- Palm and still finger of a robot gripper. It hangs on the wrist's roll servo and holds the servo that moves the opposite jaw.
- Datum: centre of the roll horn's face, -z toward the fingertips.
- Roll horn: 16 across, four screw pilots on a circle of 12.
- Jaw servo: axis along y at x 7.5, z -13.1. Case from x -17 to 17, y ±11.5, z -3.1 to -23.1. Pilots in both flanks at x -15, z -5.1 and -21.1, and at x 15, z -5.1.
- Its horn and idler, 16 across, stand out to y ±14.5 and are already on when it goes in from +x.
- The jaw closes against this finger at x = -9, between z -63.2 and -68.4, with up to 9 N toward -x.
- The jaw's two cheeks sit on that horn and idler, with their inner faces at y ±15. They swing past the palm's flanks as the jaw opens by 100°, so nothing there, screw heads included, may reach them. The cheek on the horn, at -y, also has a stop for the horn's rim. It reaches in to y -13 and out to 11 from the servo's axis, lies below the horn with the jaw shut, and must swing free as well.
- The hand turns 150° to each side, and crashes into tables.
- Yearly need: 300.

Nine newtons at the tip bend the finger backward, so the layers must run along it. I print it in PLA lying on its flat back, with supports under the lugs and the curved tip. The back wall and the two side walls form a U round the servo's end. At the servo's lower screws, 9 N x 45 mm gives about 3 MPa in it. Below the servo the finger curves and tapers to a round tip.

Four countersunk screws go up into the roll horn, and their cones centre the hand.

The lugs for the front pair of servo screws are the tight spot. They are 2.7 in radius, and the servo's horn passes 0.3 away, so they can't grow. A closed counterbore would leave a rim of 0.5, too thin to print, so it is open toward the horn. The end wall beside it is 0.6, three layers of 0.2.

The horn also reaches higher than the lugs' lower edge. The servo therefore goes in about 4 mm low and then rises, and the pocket, which runs down to z -31.3, leaves room for that.

The part in CadQuery (millimetres):

```python
"""Fixed finger."""

import cadquery as cq

PLATE = 3  # floors and plates of the prints
FIT = 0.1  # a servo's play in its pocket, each side
LEAD_IN = 0.4
M2_HOLE = 2.4
M2_SINK = 4.4
SINK_FLOOR = 1.2  # what stays under a sunk M2 head
SMALL_W = 20
SMALL_LEN = 34
SMALL_H = 23
SMALL_NOSE = 9.5
SMALL_TAIL = SMALL_LEN - SMALL_NOSE
SMALL_PCD = 12
SMALL_ROW, SMALL_FORE, SMALL_AFT = 8, -7.5, 22.5  # XL330 corner fixings, 16 x 30
CRADLE_W = 29.4
CHEEK_R = 8.2
CHEEK_W = 35
JAW_X, JAW_DROP = 7.5, PLATE + FIT + SMALL_W / 2
HAND_BACK, HAND_END, HAND_WALL, HAND_FLOOR = -20.2, 17.8, -9.1, -31.3
HAND_WALL_R = 2
HAND_LUG_R, PAD_X, PAD_TOP, TIP_Z = 2.7, -9, -63.2, -68.4
HAND_LUG_GAP = 1.3  # the lug's counterbore is open toward the horn, to this far past its centre, where its rim is two beads thick
FINGER_BACK = [(HAND_BACK, -55), (-18.5, -62), (-16.4, -66), (-13, TIP_Z)]  # x, z; the back is flat as far as it lies on the bed
FINGER_FACE = [(PAD_X, PAD_TOP), (-9.6, -60.5), (-11.1, -56.3), (-12.9, -51.8), (-13.8, -46.2), (-13.2, -41), (-10, -35), (HAND_WALL, HAND_FLOOR)]
TIP_TAPER = [(CHEEK_W / 2, -36.4), (14.2, -41.6), (10.6, -47.6), (8, -53.8), (6.2, -60), (4.4, -65), (2.7, -67.2), (0, TIP_Z + 0.3)]  # y, z; both fingers
ROLL_CONE = 4  # head of a countersunk 2 mm tapping screw

SMALL_SEAT = SMALL_H / 2 + FIT + SINK_FLOOR
lug = (JAW_X - SMALL_FORE, SMALL_ROW - JAW_DROP)
HAND_SEATS = [(JAW_X - SMALL_AFT, s * SMALL_ROW - JAW_DROP) for s in (-1, 1)] + [lug]  # x, z


def tip_taper():
    """Both fingers as seen along x: full width at the root, narrowing to a round tip."""
    flank = TIP_TAPER + [(-y, z) for y, z in TIP_TAPER[-2::-1]]
    return (
        cq.Workplane("YZ")
        .spline(flank, tangents=[(-0.65, -1), (-0.65, 1)])
        .lineTo(-CHEEK_W / 2, 2 * CHEEK_R)
        .lineTo(CHEEK_W / 2, 2 * CHEEK_R)
        .close()
        .extrude(CHEEK_W, both=True)
    )


# top plate, wall and finger, with the lug of the third screw
hand = (
    cq.Workplane("XZ")
    .moveTo(HAND_WALL, HAND_FLOOR)
    .lineTo(HAND_WALL, -PLATE - HAND_WALL_R)
    .tangentArcPoint((HAND_WALL + HAND_WALL_R, -PLATE), relative=False)
    .lineTo(lug[0] - HAND_LUG_R, -PLATE)
    .lineTo(lug[0] - HAND_LUG_R, lug[1])
    .tangentArcPoint((lug[0], lug[1] - HAND_LUG_R), relative=False)
    .lineTo(HAND_END, lug[1] - HAND_LUG_R)
    .lineTo(HAND_END, 0)
    .lineTo(HAND_BACK, 0)
    .lineTo(*FINGER_BACK[0])
    .spline(FINGER_BACK[1:], tangents=[(0.17, -1), (1, -0.35)], includeCurrent=True)
    .lineTo(PAD_X, TIP_Z)
    .lineTo(*FINGER_FACE[0])
    .spline(FINGER_FACE[1:], tangents=[(-0.1, 1), (0, 1)], includeCurrent=True)
    .close()
    .extrude(CRADLE_W / 2, both=True)
    .intersect(tip_taper())
)

# pocket of the jaw servo, deep enough to pass it under the lugs
pocket = (
    cq.Workplane("XY")
    .box(2 * SMALL_LEN, SMALL_H + 2 * FIT, -HAND_FLOOR - PLATE, centered=(False, True, False))
    .translate((JAW_X - SMALL_TAIL - FIT, 0, HAND_FLOOR))
)
hand = hand.cut(pocket)

# lead-in
lead_in = (
    cq.Workplane("XY", origin=(0, 0, -2 * PLATE))
    .pushPoints([(HAND_WALL, s * (SMALL_H / 2 + FIT)) for s in (-1, 1)])
    .polygon(4, 2 * LEAD_IN)
    .extrude(-SMALL_W)
)
hand = hand.cut(lead_in)

# screws of the jaw servo, sunk from both sides
hand = hand.cut(
    cq.Workplane("XZ").pushPoints(HAND_SEATS).circle(M2_HOLE / 2).extrude(CRADLE_W / 2, both=True)
)
for s in (-1, 1):
    seat = cq.Workplane("XZ", origin=(0, s * SMALL_SEAT, 0))
    hand = hand.cut(seat.pushPoints(HAND_SEATS).circle(M2_SINK / 2).extrude(-s * PLATE))
    # opens the lugs' counterbores
    hand = hand.cut(
        seat.moveTo(lug[0] + HAND_LUG_GAP - HAND_LUG_R, lug[1] + HAND_LUG_GAP - HAND_LUG_R)
        .rect(2 * HAND_LUG_R, 2 * HAND_LUG_R)
        .extrude(-s * PLATE)
    )

# XL330 horn, four screws on a circle of 12; the cones centre the hand
hand = (
    hand.copyWorkplane(cq.Workplane("YX", origin=(0, 0, -PLATE)))
    .polarArray(SMALL_PCD / 2, 0, 360, 4)
    .cskHole(M2_HOLE, ROLL_CONE, 90, depth=PLATE)
)

result = hand
```
